One circuit board joins all the electrics of a small teaching robot. Fix its outline and drilling; 50 a year.

Datum: the middle of four M3 posts at x ±25, y ±29 mm, y toward the robot's tail.
- Controller: 43.2 × 18 mm, two rows of 15 pins at 2.54 pitch, 15.24 apart, in sockets, its USB end toward the tail.
- Radio module: upright, 16 mm wide, four pins at 2.54.
- Four servo plugs, three pins at 2.54, two from each side.
- Keyed plugs at 2.5 pitch: display (5), range finder (4) and buzzer (2) from the front, line sensor (3) from the right, supply (2) from the tail.
- Slide switch, 12.7 × 6.9 mm, three pins at 4.7, within a finger's reach.
- Pupils plug and unplug everything from above.

I place each connector on the side its lead comes from, so that leads don't cross the controller.

The controller goes in the middle, 8 mm toward the tail, which brings its USB socket near the rear edge. Its sockets take two rows of 15 holes. The servo headers stand outside them at x ±22, two on each side. Display, range finder and buzzer plug in along the front, the line sensor on the right, and the supply at the tail, with the switch beside it near the left edge. The radio's four holes lie in front of the controller, at y -20.

That fits on 58 × 66 mm, which leaves 4 mm from each post's centre to the edge. The corners are rounded to 3 mm.

The board is 1.6 mm FR4, etched and drilled. The 62 connector pins get 1 mm holes, which suit 0.64 mm square pins, 0.9 mm across their corners. The switch's wider tags get 1.6 mm, and the posts' screws 3.2 mm.

The part in build123d (millimetres):

```python
"""Carrier board."""

from build123d import *

PCB_T = 1.6
PITCH = 2.54
CARRIER_W = 58
CARRIER_L = 66
CARRIER_R = 3
CARRIER_HOLE, CARRIER_PITCH = 3.2, (50, 58)
PIN_HOLE = 1
NANO_AT = (0, 8)
NANO_ROWS = 15.24
NANO_PINS = 15
RADIO_AT = (-5, -20)
XH_PITCH = 2.5
SOCKETS = {"matrix": (0, -27, 5), "sonar": (19, -20, 4), "buzzer": (-21, -20, 2), "line": (21, 12, 3), "supply": (-15, 27, 2)}  # x, y, ways
HEADERS = {"left shoulder": (-22, -10), "right shoulder": (22, -10), "left wheel": (-22, 2), "right wheel": (22, 2)}
SWITCH_AT = (-20, 19)
SWITCH_PITCH = 4.7
SWITCH_HOLE = 1.6


def row(ways, pitch=PITCH):
    return [(k - (ways - 1) / 2) * pitch for k in range(ways)]


def carrier_pins():
    """Every plated hole of the plugged parts, as (x, y)."""
    return [*[(NANO_AT[0] + x, NANO_AT[1] + y) for x in row(2, NANO_ROWS) for y in row(NANO_PINS)],
            *[(RADIO_AT[0] + x, RADIO_AT[1]) for x in row(4)],
            *[(x + u, y) for x, y, ways in SOCKETS.values() for u in row(ways, XH_PITCH)],
            *[(x + u, y) for x, y in HEADERS.values() for u in row(3)]]


with BuildPart() as board:
    with BuildSketch():
        RectangleRounded(CARRIER_W, CARRIER_L, CARRIER_R)
        with GridLocations(*CARRIER_PITCH, 2, 2):
            Circle(CARRIER_HOLE / 2, mode=Mode.SUBTRACT)
        with Locations(*carrier_pins()):
            Circle(PIN_HOLE / 2, mode=Mode.SUBTRACT)
        with Locations(*[(SWITCH_AT[0] + x, SWITCH_AT[1]) for x in row(3, SWITCH_PITCH)]):
            Circle(SWITCH_HOLE / 2, mode=Mode.SUBTRACT)
    extrude(amount=PCB_T)

result = board.part
```
